In a syringe pump this part carries the push of a lead screw to the syringe's plunger, through a slot in the frame between them. x is 0 at screw and plunger, y runs rearwards from the frame's front, z up from the part's underside.

- The frame is 8 mm thick, with an upright slot 7 mm wide at x 0.
- The plunger's foot stands at y -27, z 10, with an M3 thread facing down.
- The screw's axis is at y 36. Its nut has a 10.2 mm body reaching 10 mm down from a 22 mm flange, with plain 3.5 mm holes on a 16 mm circle.
- A guide block has its face at y 18, with M3 threads 3 mm deep at x 18.5 and 33.5, z 4.5 and 20.5.
- A light barrier at the top of the stroke has its slot from y 17 to 22.5, with the slot's floor at x -26, and its beam at x -22, z 23 when the part is at the top.
- The cover's wall is at x 39.
- Force 100 N, 200 N at its peak, both ways; travel 61 mm.
- 120 a year.

Guide, nut and plunger must stay in line under load, so I make their link in one piece, milled from 6061-T6 bar.

The arm is 6 mm wide, which leaves 0.5 mm on each side in the slot, and 10 mm high under the plunger. It is weakest at y 11, where it grows to the body's full 25 mm. There 200 N at a 38 mm lever gives 7.6 N m on 100 mm³, or 76 MPa, under a third of the alloy's yield. At 100 N the tip gives by about 0.05 mm.

The nut's flange lies on top of the body, and its body sits in a 10.5 mm bore. The flange's holes are plain, so two M3 threads are cut in the carriage. Four through holes take M3 × 30 screws into the guide block. The body is 27.5 mm deep, so they enter its threads by 2.5 mm and don't bottom.

A fin 3.5 mm thick reaches out to x -25 and breaks the light barrier's beam. The upright inner corners have a 4.5 mm radius for the cutter. The corner across the arm at y 11 is drawn sharp, and the 76 MPa leave out its notch. It needs a 1 mm radius before the part is made, which still clears the frame by 2 mm. The notch then about doubles the 38 MPa at 100 N, to 76 MPa, below the 97 MPa that the alloy bears for 5 × 10⁸ reversals.

The part in CadQuery (millimetres):

```python
"""Carriage. Joins the guide's block, the lead nut and the plunger; the fin on its left breaks the home sensor's beam."""

import cadquery as cq

M3_CLEAR = 3.4
FRAME_T = 8
SYRINGE_Y = -27
ARM_W = 6
ARM_H = 10
SCREW_Y = 36
GUIDE_X = 26
GUIDE_H = 10
GUIDE_HOLES = (15, 16)
CARRIAGE_X, CARRIAGE_L, CARRIAGE_H, CARRIAGE_R, FLAG_X, FLAG_T, NUT_PITCH = (-13, 37), 27.5, 25, 4.5, -25, 3.5, 16

TAP_DEEP = (6, 6.8)
CARRIAGE_FRONT = FRAME_T + GUIDE_H
CARRIAGE_BACK, ARM_TIP, ARM_ROOT = CARRIAGE_FRONT + CARRIAGE_L, SYRINGE_Y - 5, FRAME_T + 3
CARRIAGE_OUTLINE = [(-ARM_W / 2, ARM_TIP), (ARM_W / 2, ARM_TIP), (ARM_W / 2, CARRIAGE_FRONT), (CARRIAGE_X[1], CARRIAGE_FRONT), (CARRIAGE_X[1], CARRIAGE_BACK),
                    (CARRIAGE_X[0], CARRIAGE_BACK), (CARRIAGE_X[0], CARRIAGE_FRONT + FLAG_T), (FLAG_X, CARRIAGE_FRONT + FLAG_T), (FLAG_X, CARRIAGE_FRONT),
                    (-ARM_W / 2, CARRIAGE_FRONT)]
NUT_BORE = 10.5
NUT_FIX = [(-NUT_PITCH / 2, SCREW_Y), (NUT_PITCH / 2, SCREW_Y)]

# the inner corners, where the arm and the fin meet the body
inner_corners = cq.selectors.BoxSelector(
    (CARRIAGE_X[0] - 1, CARRIAGE_FRONT - 1, 0),
    (ARM_W / 2 + 1, CARRIAGE_FRONT + FLAG_T + 1, CARRIAGE_H),
)
above_arm = cq.Workplane("XY").box(
    CARRIAGE_X[1] - CARRIAGE_X[0], ARM_ROOT - ARM_TIP, CARRIAGE_H - ARM_H, centered=False
).translate((CARRIAGE_X[0], ARM_TIP, ARM_H))

carriage = (
    cq.Workplane("XY")
    .polyline(CARRIAGE_OUTLINE)
    .close()
    .extrude(CARRIAGE_H)
    .edges("|Z")
    .edges(inner_corners)
    .fillet(CARRIAGE_R)
    .cut(above_arm)
)

carriage = (
    carriage.copyWorkplane(cq.Workplane("XY", origin=(0, 0, CARRIAGE_H)))
    .pushPoints([(0, SCREW_Y)])
    .hole(NUT_BORE)
    .pushPoints(NUT_FIX)
    .hole(3, TAP_DEEP[0])
    .pushPoints(NUT_FIX)
    .hole(2.5, TAP_DEEP[1])  # tapped M3
    .pushPoints([(0, SYRINGE_Y)])
    .hole(M3_CLEAR)
)

carriage = (
    carriage.copyWorkplane(cq.Workplane("ZX", origin=(0, CARRIAGE_BACK, 0)))
    .center(CARRIAGE_H / 2, GUIDE_X)
    .rarray(GUIDE_HOLES[1], GUIDE_HOLES[0], 2, 2)
    .hole(M3_CLEAR, CARRIAGE_L)
)

result = carriage
```
